Please design the floor of a welded pedestal that carries a robot arm over the side of a moulding machine. Datum: the robot's swing axis, x forward, y left.

The machine's bracket bears from below with a seat that stands 5 proud, between x −485 and 295 and y −465 and −235, its corners rounded to 50. Its eight M24 bolts come up at x −440, −210, 20 and 250, y −280 and −420, into threaded bosses of 50 diameter that are welded on top of your part.

Also welded on top are an 8 mm wall and three cross ribs, 20 thick, centred at x 190, −380 and −548. The wall's outer face runs at y ±475 from x −550 to 310, then slants to (480, ±345) and closes the front.

Robot and load weigh 2.9 t. An emergency stop adds 50 kN m of tilting. Operators touch the rim. 300 a year.

The part spreads the pull of eight bolts near one side into wall and ribs, and it must lie flat on the bracket although it has been welded.

I take 25 mm S235 plate, which welds well, and cut it by laser. The outline is 1,090 by 1,010, with the front corners cut parallel or nearly so to the wall. It stands 30 outside the wall on the straight sides, which leaves a ledge for the outer fillet weld.

Welding pulls the plate out of flat. So 2 mm is milled off underneath afterwards, only over the bracket's seat and 5 round it; 23 remains under the bosses. The eight holes are drilled after welding too, at 25 for M24, and the bosses' threads are cut through them in the same set-up, so that weld shrinkage shifts neither.

The rims are broken by 0.4 for the hands that touch them. The plate weighs about 207 kg, so it is handled by crane.

The model, in FreeCAD:

```python
"""Pedestal bottom."""

import FreeCAD as App
import Part
from FreeCAD import Vector

STOCK = 4  # a milling cut reaches this far, and 0.5 more, outside its face
EDGE_BREAK = 0.4  # on cut edges that a hand meets
CLEAR = {24: 25}


def paired(*points):
    """The points and their mirror images, in order round an outline."""
    return [*points, *((x, -y) for x, y in reversed(points))]


def grid(us, vs):
    return [(u, v) for u in us for v in vs]


def round_corners(block, r):
    """Rounds the upright edges of a block."""
    return block.makeFillet(r, [e for e in block.Edges if e.BoundBox.ZLength > 1])


PEDESTAL = paired((510, 360), (320, 505), (-580, 505))
PEDESTAL_CORNER = 4
PEDESTAL_PLATE = 25
FACING = 2  # milled off underneath after welding, where the bracket bears
PLATEN_BOLTS = grid((-440, -210, 20, 250), (-280, -420))  # the machine's bracket is bolted on from below
FOOT_FIELD = PEDESTAL_PLATE - FACING

outline = Part.makePolygon([Vector(x, y, 0) for x, y in PEDESTAL + PEDESTAL[:1]])
plate = Part.Face(outline).extrude(Vector(0, 0, PEDESTAL_PLATE))
plate = round_corners(plate, PEDESTAL_CORNER)
plate = plate.makeChamfer(EDGE_BREAK, [e for e in plate.Edges if e.BoundBox.ZLength < 1])

# bracket face
depth = STOCK + 0.5
bracket_face = Part.makeBox(300 + 490, 470 - 230, depth, Vector(-490, -470, FACING - depth))
plate = plate.cut(round_corners(bracket_face, 50))

# platen bolts
holes = [Part.makeCylinder(CLEAR[24] / 2, FOOT_FIELD + 2, Vector(x, y, FACING - 1)) for x, y in PLATEN_BOLTS]
plate = plate.cut(holes)

result = plate
Part.show(result)
```
